- Function: leads vacuum of 60 to 80 kPa from a rotary union into the hollow shaft of a wafer robot's arm, and turns with that shaft.
- Datum: shaft axis and the lower face of the arm's pulley, z = 0, up positive.
- The pulley's face is 32 mm across, with a 10 mm bore and three M3 threads on a 12.5 mm radius, 120° apart.
- The shaft ends inside that bore at z = 3 mm nominal; this height varies with assembly. Its mouth is reamed to 5.5 mm for 7 mm, with a 0.4 mm lead-in.
- The union screws in from below on the axis, with an M5 thread 4 mm long and a 13 mm collar.
- A motor beside it can stand as near as 19.5 mm to the axis.
- The load is only the union's friction and the air pressure.
- Clean air at 18 to 28 °C.
- Quantity: 120 a year.

The joint must stay tight although the shaft's end has no exact height. A face seal would depend on that height, so I seal in the shaft's bore. A 4 x 1 mm O-ring sits in a groove 4 mm across. The 5.5 mm bore leaves it 0.75 mm, a squeeze of 25%.

The flange is turned from 6061 with spigot and groove on one axis. The spigot's lands are 5.45 mm across and centre it in the shaft. The boss under them is 9.6 mm in a 10 mm bore, and the screw holes are 3.4 mm, so neither fights that centring. The boss ends 0.5 mm below the shaft, which lets the flange lie flat on the pulley.

At 34 mm across, the disc covers the three screw heads and stays 2.5 mm clear of the motor at its nearest. It is 5 mm thick. The M5 thread is 5.5 mm deep and runs just into the boss, so the union's 4 mm thread does not bottom. A 2 mm hole carries the vacuum on.

CAD program (build123d, mm):

```python
"""Vacuum flange. Here z = 0 is the flange's own lower face; the pulley's lower face, the brief's datum, lies at z = 5."""

import math
from types import SimpleNamespace
from build123d import *

CLEAR = {2: 2.4, 3: 3.4, 4: 4.5, 5: 5.5, 6: 6.6}
CHAMFER = 0.3  # on turned corners
SHAFT_MOUTH = (5.5, 7)
PORT_D = 2
VACUUM_FLANGE = (34, 5)
VACUUM_SCREW_R = 12.5
VACUUM_BOSS, SPIGOT_LANDS, SPIGOT_PLAY, UNION_TAPPED = (9.6, 2.5), (3.2, 1.5), 0.05, 5.5  # the flange's spigot enters the reach shaft
SHAFT_SEAL, SHAFT_SEAL_WIDTH = 4, 1.3  # it seals in the bore, wherever the shaft's end lies
DOWN = (Align.CENTER, Align.CENTER, Align.MAX)


def ring(radius, count, start=0):
    """Points evenly round a circle."""
    return [polar(radius, start + 360 * k / count) for k in range(count)]


def polar(radius, angle):
    return radius * math.cos(math.radians(angle)), radius * math.sin(math.radians(angle))


def top(z):
    return Plane.XY.offset(z)


def half_section(points):
    with BuildSketch(Plane.XZ) as section:
        Polygon(*points, align=None)
    return section.sketch


def contour(steps, z=0, edge=CHAMFER, inside=False):
    """The corners (diameter, z) of a stack of (diameter, height), with the proud ones chamfered. A pair of diameters is a cone."""
    spans = [d if isinstance(d, tuple) else (d, d) for d, _ in steps]
    side, air = (-1, [math.inf]) if inside else (1, [0])
    points = []
    for below, (low, high), above, (_, height) in zip([air] + spans, spans, spans[1:] + [air], steps):
        foot, head = (edge * (low == high and side * (low - other) > 8 * edge) for other in (below[-1], above[0]))
        points += [(low - 2 * side * foot, z), (low, z + foot), (high, z + height - head), (high - 2 * side * head, z + height)]
        z += height
    return list(dict.fromkeys((round(d, 6), round(z, 6)) for d, z in points))


def length_of(steps):
    return sum(height for _, height in steps)


def turned(steps, z=0, edge=CHAMFER, inside=False):
    """Adds a stack of (diameter, height), or bores it out."""
    points = [(d / 2, at) for d, at in contour(steps, z, edge, inside)]
    revolve(half_section([(0, z), *points, (0, points[-1][1])]), Axis.Z, mode=Mode.SUBTRACT if inside else Mode.ADD)


def profile(outside, bores=(), edge=CHAMFER, bore_edge=0):
    """A turned piece: its steps outside and inside, from below."""
    return SimpleNamespace(outside=outside, bores=bores, edge=edge, bore_edge=bore_edge, length=length_of(outside))


def revolved(piece):
    turned(piece.outside, edge=piece.edge)
    if piece.bores:
        turned(piece.bores, edge=piece.bore_edge, inside=True)


def holes(face, points, d, depth):
    with Locations(*[face.location * Pos(*p) for p in points]):
        Cylinder(d / 2, depth, align=DOWN, mode=Mode.SUBTRACT)


VACUUM_SCREWS = ring(VACUUM_SCREW_R, 3)


def vacuum_flange_profile():
    lower, upper = ((SHAFT_MOUTH[0] - SPIGOT_PLAY, land) for land in SPIGOT_LANDS)
    outside = [VACUUM_FLANGE, VACUUM_BOSS, lower, (SHAFT_SEAL, SHAFT_SEAL_WIDTH), upper]
    return profile(outside, [(5, UNION_TAPPED), (PORT_D, length_of(outside) - UNION_TAPPED)])


height = VACUUM_FLANGE[1]
with BuildPart() as flange:
    revolved(vacuum_flange_profile())
    holes(top(height), VACUUM_SCREWS, CLEAR[3], height)

result = flange.part
```
